A small servo's case, 40 × 20 mm outside with 1.2 mm walls, is open at the bottom; this part closes it against dust and splashes. Take the case's lower rim as z = 0 and its centre as x = y = 0. The rim has a rebate of 39.3 × 19.3 mm, 0.52 mm deep, for a rubber ring of 0.7 mm cord. Four 1.6 mm screws enter from below at x = ±17.4, y = ±7.4, each pulling about 80 N; their heads, 3.6 mm across and 0.9 mm high, must not stand out, and each seals on a 0.5 mm ring. Each screw passes up a metal screw port in a corner of the case; the ports reach in to x = ±15.4 and y = ±5.4, have their inner corners rounded to a 2 mm radius, meet the walls in 1.3 mm fillets and end level with the rebate's floor. Inside, a board of 34.4 × 15.3 mm, from x = −16.7 to 17.65, has its underside at z = 0.3, with parts up to 1.5 mm tall below it except in the corners. These are cut off at 45°, by 2.85 mm at the lead end and 3.8 mm at the other. At the end at x = −20 the lead's rubber grommet fills a notch 6 mm wide in the rim, and leaves the ring its room; its flange, 8.4 mm wide, lies inside the wall from x = −18.8 to −17.3, and from z = 0.9 up. The cover may reach 3 mm below the rim. Yearly need: 50,000, for −30 to 60 °C.

The cover has to seal, locate itself and hide four screw heads within 3 mm. Glass-filled nylon, injection moulded, gives all of that in one shot.

It is a 1.1 mm flange with a raised, cross-shaped back, 2.5 mm thick in all. The four corner notches of the cross take the screw heads, which end 0.5 mm inside the back face. Under each head a seat 0.4 mm deep squeezes the small ring by 20 %.

The cross is hollowed to a 1.1 mm floor, which leaves 1.7 mm under the board. On the inner side a land 0.52 mm high carries the case ring and bears on the metal round the screws, so the screws clamp solid material and the ring's squeeze is fixed.

Above the land, lips 0.8 mm thick locate the cover in the case with 0.1 mm of play. They stop short of the lead end, where the rubber flange sits.

The part in FreeCAD (millimetres):

```python
"""Bottom cover. Z runs from its back face toward the case, whose lower rim is at z = 2.5 here."""

import FreeCAD as App
import Part
from FreeCAD import Vector

LENGTH, WIDTH, CORNER_R = 40, 20, 1
BOTTOM_H = 2.5
INSIDE_R = 0.4
LEAD_IN = 0.3
SCREW_X, SCREW_Y = 17.4, 7.4
SCREW_CLEAR_D = 1.8
SCREW_PLACES = [(sx * SCREW_X, sy * SCREW_Y) for sx in (-1, 1) for sy in (-1, 1)]
CASE_RING_R, CASE_GROOVE_W, CASE_GROOVE_H = 1.8, 0.9, 0.52  # it passes outside each screw at radius
SCREW_RING_SEAT_D = 2.8
SCREW_RING_SEAT_H = 0.4
CORNER_BOSS_R = 2
SPIGOT_W = 0.8
SPIGOT_H = 0.9
CASE_PLAY = 0.1
CASE_WALL = 1.2
INNER_R = 1.3
FLANGE_H, BACK_NOTCH, BACK_NOTCH_R, BACK_INSET, BACK_EDGE_R = 1.1, 4.8, 1.5, 0.15, 0.3
BACK_WALL, WELL_CORNER = 1.1, 3.8
INNER_L, INNER_W = LENGTH - 2 * CASE_WALL, WIDTH - 2 * CASE_WALL


def block(length, width, height, z, x=0, y=0):
    """A box centred on (x, y) that stands on height z."""
    return Part.makeBox(length, width, height, Vector(x - length / 2, y - width / 2, z))


def upright_edges(shape):
    return [e for e in shape.Edges if e.BoundBox.XLength < 0.001 and e.BoundBox.YLength < 0.001]


def edges_at(shape, z):
    return [e for e in shape.Edges if abs(e.CenterOfMass.z - z) < 0.001]


def rounded_block(length, width, height, z, r, x=0, y=0):
    box = block(length, width, height, z, x, y)
    return box.makeFillet(r, upright_edges(box))


def case_ring_land(z):
    """What the case ring encloses, up to the inner wall of its groove."""
    r = CASE_RING_R - CASE_GROOVE_W / 2
    return rounded_block(2 * (SCREW_X + r), 2 * (SCREW_Y + r), CASE_GROOVE_H, z, r)


def spigot(z, inset, corner_room, gaps):
    """Straight lips with a lead-in between the screw bosses, inset from the outside of the case; gaps: (x, length, width)."""
    length, width = LENGTH - 2 * inset, WIDTH - 2 * inset
    lips = block(length, width, SPIGOT_H, z)
    lips = lips.makeChamfer(LEAD_IN, edges_at(lips, z + SPIGOT_H))
    room = [block(length - 2 * SPIGOT_W, width - 2 * SPIGOT_W, SPIGOT_H, z)]
    boss = 2 * (2 * CORNER_BOSS_R + corner_room)
    for sx in (-1, 1):
        for sy in (-1, 1):
            x, y = sx * (SCREW_X + CORNER_BOSS_R), sy * (SCREW_Y + CORNER_BOSS_R)
            room.append(block(boss - corner_room * 0, boss, SPIGOT_H, z, x, y)
                        if False else
                        block(4 * CORNER_BOSS_R + 2 * corner_room, 4 * CORNER_BOSS_R + 2 * corner_room, SPIGOT_H, z, x, y))
    for x, gap_l, gap_w in gaps:
        room.append(block(gap_l, gap_w, SPIGOT_H, z, x))
    return lips.cut(room)


def back_block(length, width, height, z, notch, notch_r, edge_r):
    """The cross-shaped back of the bottom cover, whose notches take the screw heads."""
    notches = [rounded_block(2 * notch, 2 * notch, height, z, notch_r, sx * LENGTH / 2, sy * WIDTH / 2)
               for sx in (-1, 1) for sy in (-1, 1)]
    cross = block(length, width, height, z).cut(notches)
    corners = [e for e in upright_edges(cross)
               if abs(e.CenterOfMass.x) > length / 2 - 0.01 or abs(e.CenterOfMass.y) > width / 2 - 0.01]
    cross = cross.makeFillet(0.5, corners)
    return cross.makeFillet(edge_r, edges_at(cross, z))


def board_well(z, height):
    """The room for the board between the lips of the bottom cover."""
    length, width = (side - 2 * (CASE_PLAY + SPIGOT_W) for side in (INNER_L, INNER_W))
    well = block(length, width, height, z)
    return well.makeChamfer(WELL_CORNER, upright_edges(well))


seat, inside = BOTTOM_H - FLANGE_H, 2 * (CASE_WALL + CASE_PLAY + SPIGOT_W)

flange = rounded_block(LENGTH, WIDTH, FLANGE_H, seat, CORNER_R)
back = back_block(LENGTH - 2 * BACK_INSET, WIDTH - 2 * BACK_INSET, seat, 0, BACK_NOTCH, BACK_NOTCH_R, BACK_EDGE_R)

# carries the case ring, and bears on the screw ports
land = case_ring_land(BOTTOM_H).cut(board_well(BOTTOM_H, CASE_GROOVE_H))

# pilots in the case
lips = spigot(BOTTOM_H + CASE_GROOVE_H, CASE_WALL + CASE_PLAY, INNER_R, [(-LENGTH / 2, 6, WIDTH)])

cover = flange.fuse([back, land] + lips.Solids).removeSplitter()

# room for the board's parts
cover = cover.cut(back_block(LENGTH - inside, WIDTH - inside, BOTTOM_H - BACK_WALL, BACK_WALL,
                             BACK_NOTCH + BACK_WALL, BACK_NOTCH_R + BACK_WALL / 2, INSIDE_R))

for x, y in SCREW_PLACES:
    cover = cover.cut(Part.makeCylinder(SCREW_CLEAR_D / 2, 2 * BOTTOM_H, Vector(x, y, 0)))
    cover = cover.cut(Part.makeCylinder(SCREW_RING_SEAT_D / 2, SCREW_RING_SEAT_H, Vector(x, y, seat)))

result = cover.removeSplitter()
Part.show(result)
```
